Half the envelope of a vacuum bottle, this part joins a fixed conductor to an insulating ceramic ring and takes the heat and metal vapour of the arc inside it. Measured from its outer end face, the ceramic begins at 33.5 mm; the ring is 56 mm outside, 48 mm inside and 12 mm long, with 0.3 mm chamfers. A similar metal part sits on the ring's other end, and 14 mm of ceramic surface must stay between them. The conductor enters on the axis, 26 mm in diameter, with a 36 mm collar against the outer end face. A sheet shield with a 51.2 mm collar must be centred inside, its collar lying 25.5 to 29.5 mm from that face. All joints are made in a furnace and stay vacuum-tight. 12,000 a year.

Oxygen-free copper conducts the heat away, suits vacuum, and draws deeply without tearing. At this volume a press tool pays: blank, draw twice, restrike the corner to 0.5 mm inside, pierce and trim, then turn the rim.

The outside is 53 mm. That leaves 1.5 mm of the ceramic's end face proud at each end, and 14.6 mm of surface between the metal parts.

The wall is 1.5 mm throughout, except for the last 8 mm, which is bored to 51.4 mm and so thinned to 0.8 mm. Copper shrinks more than alumina as the joint cools, and the thin rim yields and spares the ceramic. The same bore centres the shield's collar with 0.2 mm for the braze, and its step, 25.5 mm from the end face, gives the collar a stop. The floor's 26.2 mm hole leaves the same gap round the conductor.

CAD program (OpenSCAD, mm):

```openscad
// Upper cup.

$fn = 192;

BRAZE_GAP = 0.2;  // on the diameter
CUP_D = 53;
CUP_H = 33.5;
CUP_T = 1.5;
CUP_R = 0.5;  // inside the restruck corner
RIM_T = 0.8;  // the thinned rim yields as the braze cools, and spares the ceramic
RIM_L = 8;
RIM_BORE = CUP_D - 2 * RIM_T;
HEAD_D = 26;

hole = HEAD_D + BRAZE_GAP;
eps = 0.01;

// Points of an arc about c, from angle a to angle b.
function arc(c, r, a, b, n = 24) =
    [for (i = [0:n]) c + r * [cos(a + (b - a) * i / n), sin(a + (b - a) * i / n)]];

// A cup of sheet with a hole in its floor, open toward +z.
module drawn_cup(d, height, wall, radius, hole) {
    r = d / 2;
    corner = [r - wall - radius, wall + radius];
    rotate_extrude()
        polygon(concat(
            [[hole / 2, 0]],
            arc(corner, radius + wall, -90, 0),
            [[r, height], [r - wall, height]],
            arc(corner, radius, 0, -90),
            [[hole / 2, wall]]
        ));
}

difference() {
    drawn_cup(CUP_D, CUP_H, CUP_T, CUP_R, hole);
    translate([0, 0, CUP_H - RIM_L])
        cylinder(d = RIM_BORE, h = RIM_L + eps);
}
```
